This is the rear body of an in-line fibre-optic attenuator. It takes a patch cord's LC plug and carries the control that frees the front latch. Datum: optical axis at the rear mouth, x forward, heights toward the latch.

- Cord plug: nose up to 4.52 mm square, its front at x = 9.95. Latch shoulders 4.3 mm wide, tops at 5.02, bear rearward at x = 1.35 and release below 4.3; lever 2.3 wide.
- Brass tube on the axis, held from x = 10.5 to 14.5: 3.0 mm across, with a 2.5 mm groove at x = 11.5 to 13.0.
- Front body, 4.47 mm square, butts at x = 14.5. Its latch lever ends at x = 13.0, underside at 4.6. A thumb must lower that end by 1.9 to 2.5 mm, pressing at x = 13.7, height 6.5; then it must stop.
- Cord pull 40 N; side knock 10 N at the mouth.
- −40 to +75 °C, damp.
- 300,000 a year.

The housing must hold a cord, grip a brass tube and flex under a thumb, so I mould it in PPSU directly over the tube. Resin fills the groove and locks it.

The opening is 4.7 mm square at the mouth. With 0.2° draft it is 4.63 mm at the seated nose, 0.11 mm over the largest plug. Side walls of 1.0 mm make the body 6.7 mm wide.

Two windows through the roof let the tool form the ledges at x = 1.35. The shoulders bear on about 2 × 0.7 × 0.72 mm, so 40 N gives 40 MPa.

The trigger is an arched arm rooted on the roof. It is 0.4 mm thick at the root, where it bends, and 0.85 mm at its tip. A rib under the four grips carries the thumb's push to the lever. The neck's top, 2.24 mm from the axis, stops the lever after 2.37 mm.

The part in CadQuery (millimetres):

```python
"""Socket housing."""

import math

import cadquery as cq

DRAFT, EDGE, CORNER, LEAD_IN = 0.5, 0.15, 0.3, 0.1
NOSE = 4.47
NOSE_R = 0.4
SOCKET_L, SOCKET_W, SOCKET_BASE, SOCKET_TOP, ROOF_L, ROOF_R = 12, 6.7, 3.45, 6.4, 4.85, 2
NECK_L, NECK_R, RIB_L, RIB_W, RIB_SPAN = 2.5, 0.7, 2.1, 1, 5.5
SEAM_W, SEAM_DEPTH = 0.15, 0.2  # the housings butt at the floor of this groove
MOUTH, MOUTH_CHAMFER, CHANNEL_W, RAIL_TOP, LEDGE, LEVER_SLOT, CEILING = 4.7, 0.2, 3.6, 3, 4.3, 2.9, 5.8
LEDGE_L, WINDOW_W, WINDOW_PITCH = 1.35, 0.95, 3.65
SOCKET_DEPTH, ROOF_T, SLOPE_T = 10.5, 1.05, 1.15
SOCKET_DRAFT = 0.2  # the taper of the LC nose, on a polished core
TRIGGER_W, TRIGGER_ROOT, TRIGGER_CROWN, TRIGGER_TIP = 2.6, (4.6, 6.3), (11, 7.75), (13.55, 7.5)
TRIGGER_T, TRIGGER_WAIST, TRIGGER_END, CROTCH_R = 0.4, 0.45, 0.85, 0.3  # it bends at its root
SPINE_W, SPINE_FROM, SPINE_T = 1.8, 3.3, 1.1  # a rib under the grips: it leads the melt, and takes the thumb to the lever
GRIP_COUNT, GRIP_FROM, GRIP_PITCH, GRIP_W, GRIP_H = 4, 0.2, 1.25, 0.85, 0.3
SPIGOT_D = 3
KNURL_L, GROOVE_L, GROOVE_D = 1, 1.5, 2.5  # they anchor it in the resin
SEAM_X = SOCKET_L + NECK_L


def make_socket_shape():
    """All that the mould gives; the brass tube takes its room out of this."""
    side = (
        cq.Sketch()
        .polygon([(0, -SOCKET_BASE), (SOCKET_L, -SOCKET_BASE), (SOCKET_L, SOCKET_BASE), (ROOF_L, SOCKET_TOP), (0, SOCKET_TOP), (0, -SOCKET_BASE)])
        .vertices(cq.selectors.NearestToPointSelector((ROOF_L, SOCKET_TOP, 0)))
        .fillet(ROOF_R)
    )
    socket = (
        cq.Workplane("XY")
        .placeSketch(side)
        .extrude(SOCKET_W / 2, both=True, taper=DRAFT)
        .faces("|Z")
        .edges("not(<X or >X)")
        .fillet(EDGE)
    )

    # neck, with a rib on each side and a land for the front body
    neck = (
        cq.Workplane("YZ", origin=(SEAM_X - SEAM_W, 0, 0))
        .rect(NOSE, NOSE)
        .extrude(-NECK_L - EDGE)
        .edges("|X and >Y")
        .fillet(NECK_R)
        .edges("|X and <Y")
        .fillet(NOSE_R)
    )
    ribs = (
        cq.Workplane("YZ", origin=(SOCKET_L + RIB_L, 0, 0))
        .center((RIB_W - NOSE) / 2, 0)
        .rect(RIB_W, RIB_SPAN)
        .extrude(-RIB_L - EDGE)
        .edges("|X")
        .fillet(CORNER)
    )
    land = (
        cq.Workplane("YZ", origin=(SEAM_X, 0, 0))
        .rect(NOSE - 2 * SEAM_DEPTH, NOSE - 2 * SEAM_DEPTH)
        .extrude(-SEAM_W)
        .edges("|X")
        .fillet(NECK_R - SEAM_DEPTH)
    )
    socket = socket.union(neck).union(ribs).union(land)

    # trigger: an arched leaf with round grip ribs
    back = cq.Edge.makeThreePointArc(cq.Vector(*TRIGGER_ROOT), cq.Vector(*TRIGGER_CROWN), cq.Vector(*TRIGGER_TIP))

    def inward(u, by):
        return back.positionAt(u) + back.tangentAt(u).cross(cq.Vector(0, 0, 1)) * by

    trigger = (
        cq.Workplane("XY")
        .moveTo(*TRIGGER_ROOT)
        .threePointArc(TRIGGER_CROWN, TRIGGER_TIP)
        .tangentArcPoint(inward(1, TRIGGER_END), relative=False)
        .threePointArc(inward(0.5, TRIGGER_WAIST), inward(0, TRIGGER_T))
        .close()
        .extrude(TRIGGER_W / 2, both=True)
    )
    grips = [1 - (GRIP_FROM + i * GRIP_PITCH) / back.Length() for i in range(GRIP_COUNT)]
    for u in grips:
        plane = cq.Plane(origin=inward(u, 0.03), xDir=back.tangentAt(u), normal=(0, 0, 1))
        trigger = trigger.union(cq.Workplane(plane).ellipse(GRIP_W / 2, GRIP_H).extrude(TRIGGER_W / 2, both=True))
    crotch = inward(0.1, TRIGGER_T)
    socket = socket.union(trigger)
    socket = socket.edges().sort(lambda e: (e.Center() - crotch).Length)[:2].fillet(CROTCH_R)

    start = SPINE_FROM / back.Length()
    spine = (
        cq.Sketch()
        .segment(inward(start, SPINE_T), inward(start, EDGE))
        .segment(inward(start, EDGE), inward(0.7, EDGE))
        .segment(inward(0.7, EDGE), inward(1, EDGE))
        .segment(inward(1, EDGE), inward(1, TRIGGER_END - LEAD_IN))
        .arc(inward(1, TRIGGER_END - LEAD_IN), inward(0.7, SPINE_T), inward(start, SPINE_T))
        .assemble()
        .vertices("<Y")
        .fillet(CORNER)
    )
    socket = socket.union(cq.Workplane("XY").placeSketch(spine).extrude(SPINE_W / 2, both=True))
    spine_root = inward(start, TRIGGER_T)
    socket = socket.edges("|Z").sort(lambda e: (e.Center() - spine_root).Length)[:1].fillet(EDGE)

    return socket.cut(make_socket_room()).cut(make_ledge_windows())


def make_mouth(grow):
    """The outline of the plug's room, with every wall moved out by grow."""
    half, channel, slot = (width / 2 + grow for width in (MOUTH, CHANNEL_W, LEVER_SLOT))
    side = [
        (-half, -half), (half, -half),
        (half, -channel), (RAIL_TOP - grow, -channel),
        (RAIL_TOP - grow, -half), (LEDGE + grow, -half),
        (LEDGE + grow, -slot), (CEILING + grow, -slot),
    ]
    outline = side + [(y, -z) for y, z in reversed(side)]
    return cq.Sketch().polygon(outline + outline[:1]).vertices("<X").fillet(CORNER + grow)


def make_socket_room():
    """The room for the patch cord's plug: nose, latch, shoulders and lever."""
    length = SOCKET_DEPTH - MOUTH_CHAMFER
    lead_in = (
        cq.Workplane("YZ")
        .placeSketch(make_mouth(MOUTH_CHAMFER), make_mouth(0).moved(cq.Location(cq.Vector(0, 0, MOUTH_CHAMFER))))
        .loft()
    )
    floor = make_mouth(-length * math.tan(math.radians(SOCKET_DRAFT)))
    room = (
        cq.Workplane("YZ", origin=(MOUTH_CHAMFER, 0, 0))
        .placeSketch(make_mouth(0), floor.moved(cq.Location(cq.Vector(0, 0, length))))
        .loft()
    )
    # the ceiling follows the roof
    ceiling = (
        cq.Workplane("XY")
        .polyline([(0, CEILING), (0, -MOUTH), (SOCKET_L, -MOUTH), (SOCKET_L, SOCKET_BASE - SLOPE_T), (ROOF_L, SOCKET_TOP - SLOPE_T),
                   (LEDGE_L, SOCKET_TOP - ROOF_T)])
        .close()
        .extrude(MOUTH, both=True)
    )
    return lead_in.union(room).intersect(ceiling)


def make_ledge_windows():
    """Two windows in the roof: the cord's shoulders catch on their rear faces."""
    return (
        cq.Workplane("XZ", origin=(0, SOCKET_TOP, 0))
        .pushPoints([((LEDGE_L + ROOF_L) / 2, side * WINDOW_PITCH / 2) for side in (1, -1)])
        .rect(ROOF_L - LEDGE_L, WINDOW_W)
        .extrude(SOCKET_TOP - LEDGE + EDGE)
    )


def make_holder_outside():
    """From the seam to the floor of the room: spigot, groove, knurled land"""
    spigot_r, groove = SPIGOT_D / 2, SOCKET_DEPTH + KNURL_L
    return (
        cq.Workplane("XY")
        .polyline([(SEAM_X, 0), (SEAM_X, spigot_r), (groove + GROOVE_L, spigot_r), (groove + GROOVE_L, GROOVE_D / 2),
                   (groove, GROOVE_D / 2), (groove, spigot_r), (SOCKET_DEPTH, spigot_r), (SOCKET_DEPTH, 0)])
        .close()
        .revolve(360, (0, 0, 0), (1, 0, 0))
    )


result = make_socket_shape().cut(make_holder_outside())
```
